A large ring gear turns round a fixed hub in the middle of a lift; that hub is your part. Quantity: 200 a year.

Take z = 0 on the top of the steel base it is bolted to. The base has a 64 mm bore, 20 mm deep, and four M5 threads on a 77 mm circle. The gear runs on a thin bearing of 90 x 115 x 13 mm, whose lower face must lie at z = 7. A plate on top, held by the same four long screws, has to clamp the bearing's inner ring.

The gear must run true to the base bore, because five pinions mesh with it. Their forces push sideways with up to 1.2 kN. A camera looks down through the middle, so keep 50 mm clear. The gear turns slowly, in grease.

What counts is concentricity between base bore and bearing, and both are round. I turn the hub from thick-walled 6061 tube. Aluminium is enough: 1.2 kN over a seat of 90 x 13 mm is about 1 MPa.

From below, the hub has:
- a pilot of 63.96 mm, 4 mm long, which centres it in the base bore
- a flange of 98 mm, 7 mm thick, whose top sets the bearing's height and supports its inner ring without reaching the outer one
- a seat of 89.99 mm for the bearing

The seat is 12.7 mm high under a 13 mm bearing. In the normal tolerance class a ring of this bore may be up to 0.2 mm narrower. With a seat of 12.9 mm, the top plate would land on the hub instead of a 12.8 mm ring, and the ring would stay loose by 0.1 mm. At 12.7 mm the plate meets every ring first and clamps it, with 0.1 to 0.3 mm left over the hub.

The bore is 56 mm, which clears the camera's view. Four 5.5 mm holes on the 77 mm circle pass right through, so the same screws hold plate, bearing and hub to the base.

The part in CadQuery (millimetres):

```python
"""Gear hub."""

import cadquery as cq

CLEAR = {3: 3.4, 4: 4.5, 5: 5.5, 6: 6.6, 8: 9, 10: 11}  # ISO 273 medium clearance holes
LEAD_IN = 0.5  # chamfer of bores, spigots and shaft ends
SLIP = 0.04  # comes off a spigot that slides into its bore
BOTTOM = 25
BASE_T = 8
BASE_Z = BOTTOM + BASE_T
GEAR_Z = 60
LIFT_BASE_T = 20
LIFT_BASE_Z = BASE_Z + LIFT_BASE_T
GEAR_BEARING = (90, 115, 13)
HUB_PILOT = 64
HUB_BORE = 56
HUB_PCD = 77


seat, shoulder, pilot = GEAR_BEARING[0] / 2 - 0.005, GEAR_Z - LIFT_BASE_Z, (HUB_PILOT - SLIP) / 2
top = shoulder + GEAR_BEARING[2] - 0.3  # stays below the inner ring, which may be 0.2 under its nominal width

hub = (
    cq.Workplane("XZ")
    .polyline([
        (HUB_BORE / 2, -4),
        (pilot - LEAD_IN, -4),
        (pilot, LEAD_IN - 4),
        (pilot, 0),
        (seat + 4, 0),
        (seat + 4, shoulder),
        (seat, shoulder),
        (seat, top - LEAD_IN),
        (seat - LEAD_IN, top),
        (HUB_BORE / 2, top),
    ])
    .close()
    .revolve(360, (0, 0, 0), (0, 1, 0))
    .faces(">Z")
    .workplane(origin=(0, 0, 0))
    .polarArray(HUB_PCD / 2, 45, 360, 4)
    .hole(CLEAR[5])
)

result = hub
```
